This housing joins a feed cylinder below to a belt-drive plate 184 mm above it, round a 40 mm quill; the quill's axis and the cylinder flange's seat are the datum. The cylinder's 66 mm spigot enters 7.7 mm, its flange has four M4 screws on a 77 mm circle, and air must reach its top; above it the quill needs a rod seal, 48 × 6, and a bush, 44 × 20. A guide plate 64 wide, from 31 in front to 70 behind, travels between heights 40 and 106 along a 10 mm rod at x −20, y 42, watched by M8 × 1 switches beside and below, and meets an M20 × 1.5 damper at y 58. The drive plate has M6 screws at x ±36, y −27 and 60, and some units hold a nut 32 across, flanged to 56 × 6, in the top, with three M4 screws on a 45 mm circle. A window 72 wide covers the front, and another the back, from height 8 to 151, each on two M4 screws at x ±24, height 23. The left side takes two button screws: M5 at y −20, height 8, and M8 at y 48, height 46. Air lifts the floor with 1,300 N; four a year.

Everything here lines up with the quill, so one block of aluminium 6061-T6 holds it all, 92 × 116 × 184. At four a year, milling needs no pattern.

A chamber 66 wide and 107 high runs right through from front to back. The guide plate goes in that way, and a cutter reaches the middle from both sides. Its 8.5 mm corners still clear the plate's edge by 0.2 mm at the lowest point.

The floor is 35 thick: 8 for the spigot, 7 for the seal, which is sunk by 1, and 20 for the bush. The side walls are 13, which gives a fine-threaded switch 13 turns. The roof is 42 thick and takes the guide rod, the M6 threads and the nut's seat, with the flange sunk flush.

Air enters on the left through an M5 port and turns down a 2.5 mm hole into the cylinder. The 1,300 N go straight into the four M4 screws, 325 N each.

The part in CadQuery (millimetres):

```python
"""Unit body, about the quill's axis. z = 0 lies 10 below the cylinder flange's seat, so every z here is the brief's height plus 10."""

import math
import cadquery as cq

UP, DOWN, LEFT, RIGHT, FRONT, BACK = (0, 0, 1), (0, 0, -1), (-1, 0, 0), (1, 0, 0), (0, -1, 0), (0, 1, 0)
BOTH = (-1, 1)
PITCH = {3: 0.5, 4: 0.7, 5: 0.8, 6: 1, 8: 1.25, 10: 1.5, 12: 1.75}  # ISO metric coarse
LEAD_IN = 0.5
BARREL_D = 66
FLANGE_T = 10
FLANGE_CIRCLE = 77
CYLINDER_TOP = 18
QUILL_SEAL = (40, 48, 6)
SEAL_SINK = 1
BUSH_D = 44
BODY_W, BODY_FRONT, BODY_BACK, BODY_TOP, BODY_R = 92, -38, 78, 194, 6
CHAMBER_W, CHAMBER_LOW, CHAMBER_TOP, CHAMBER_R = 66, 45, 152, 8.5
BODY_PORT, BODY_PORT_Z, BODY_SCREW_X, BODY_SCREW_Y, SWITCH_Y = 19.5, 34, 36, (-27, 60), 12
PANE_SCREWS = [(-24, 33), (24, 33)]
BODY_PLUG_Y, BODY_PLUG_Z, BODY_CAP_Y, BODY_CAP_Z = -20, 18, 48, 56
DEPTH_AT = (-22, 61)
DOG_T = 14
DOG_TOP = 114
GUIDE_ROD_AT = (-20, 42)
GUIDE_ROD_D = 10
CHECK_Y = 58
CHECK_D = 20
LEAD_NUT_D = 32
LEAD_FLANGE = 56
LEAD_FLANGE_T = 6
LEAD_CIRCLE = 45


def polar(radius, angle):
    return radius * math.cos(math.radians(angle)), radius * math.sin(math.radians(angle))


def circle_of(diameter, count, z, first=0):
    return [(*polar(diameter / 2, first + 360 * k / count), z) for k in range(count)]


def disc(diameter, z0, z1):
    return cq.Workplane("XY", origin=(0, 0, z0)).circle(diameter / 2).extrude(z1 - z0)


def bore(diameter, floor, mouth):
    """A seat with its lead-in."""
    r = diameter / 2
    return (
        cq.Workplane("XZ")
        .polyline([(0, mouth), (r + LEAD_IN, mouth), (r, mouth + LEAD_IN), (r, floor), (0, floor)])
        .close()
        .revolve(360, (0, 0), (0, 1))
    )


def block(width, z0, z1):
    """A block from the body's front to its back."""
    return cq.Workplane("XY", origin=(0, (BODY_FRONT + BODY_BACK) / 2, z0)).box(
        width, BODY_BACK - BODY_FRONT, z1 - z0, centered=(True, True, False)
    )


def drilled(part, diameter, depth, way, points, blind=False):
    """Holes at the points, in a wall that faces way."""
    into = cq.Vector(*way) * -1
    for point in points:
        mouth = cq.Vector(*point)
        part = part.cut(cq.Workplane(obj=cq.Solid.makeCylinder(diameter / 2, depth, mouth, into)))
        if blind:
            tip = diameter / 2 * math.tan(math.radians(20))
            part = part.cut(cq.Workplane(obj=cq.Solid.makeCone(diameter / 2, 0, tip, mouth + into * depth, into)))
    return part


def tapped(part, size, depth, way, points):
    """A blind thread, with its tap drill two pitches deeper."""
    part = drilled(part, size, depth, way, points)
    return drilled(part, round(size - PITCH[size] + 0.01, 1), depth + 2 * PITCH[size], way, points, blind=True)


FLANGE_SCREWS = circle_of(FLANGE_CIRCLE, 4, FLANGE_T, 45)
BODY_SCREWS = [(a * BODY_SCREW_X, y, BODY_TOP) for a in BOTH for y in BODY_SCREW_Y]
UPPER_PORT = (-BODY_W / 2, BODY_PORT, BODY_PORT_Z)
HOME_SWITCH, DEPTH_PORT = (BODY_W / 2, SWITCH_Y, DOG_TOP - DOG_T / 2), (*DEPTH_AT, FLANGE_T)
BODY_PLUG, BODY_CAP = (-BODY_W / 2, BODY_PLUG_Y, BODY_PLUG_Z), (-BODY_W / 2, BODY_CAP_Y, BODY_CAP_Z)
CHECK = (0, CHECK_Y, FLANGE_T)
LEAD_SCREWS = circle_of(LEAD_CIRCLE, 3, BODY_TOP - LEAD_FLANGE_T, 90)

body = (
    block(BODY_W, FLANGE_T, BODY_TOP)
    .edges("|Z")
    .fillet(BODY_R)
    .cut(block(CHAMBER_W, CHAMBER_LOW, CHAMBER_TOP).edges("|Y").fillet(CHAMBER_R))
    .cut(bore(BARREL_D, CYLINDER_TOP, FLANGE_T))
    .cut(bore(QUILL_SEAL[1], CYLINDER_TOP + SEAL_SINK + QUILL_SEAL[2], CYLINDER_TOP))
    .cut(disc(BUSH_D, CYLINDER_TOP, CHAMBER_LOW))
    .cut(disc(LEAD_NUT_D, CHAMBER_TOP, BODY_TOP))
    .cut(disc(LEAD_FLANGE + 1, BODY_TOP - LEAD_FLANGE_T, BODY_TOP))
)
body = tapped(body, 4, 12, UP, LEAD_SCREWS)
body = drilled(body, GUIDE_ROD_D, BODY_TOP, UP, [(*GUIDE_ROD_AT, BODY_TOP)])
body = drilled(body, CHECK_D, CHAMBER_LOW - FLANGE_T, DOWN, [CHECK])  # M20 x 1.5
body = tapped(body, 4, 13, DOWN, FLANGE_SCREWS)
body = tapped(body, 6, 16, UP, BODY_SCREWS)
body = tapped(body, 4, 8, FRONT, [(x, BODY_FRONT, z) for x, z in PANE_SCREWS])
body = tapped(body, 4, 8, BACK, [(x, BODY_BACK, z) for x, z in PANE_SCREWS])
body = tapped(body, 5, 8, LEFT, [BODY_PLUG])
body = tapped(body, 8, 8, LEFT, [BODY_CAP])
body = drilled(body, 8, (BODY_W - CHAMBER_W) / 2, RIGHT, [HOME_SWITCH])  # M8 x 1
body = drilled(body, 8, CHAMBER_LOW + CHAMBER_R - FLANGE_T, DOWN, [DEPTH_PORT])  # M8 x 1
body = drilled(body, 5, 7, LEFT, [UPPER_PORT])
body = drilled(body, 4.2, BODY_W / 2 - BODY_PORT + 2, LEFT, [UPPER_PORT], blind=True)
body = drilled(body, 2.5, BODY_PORT_Z - CYLINDER_TOP, DOWN, [(-BODY_PORT, BODY_PORT, CYLINDER_TOP)])

result = body
```
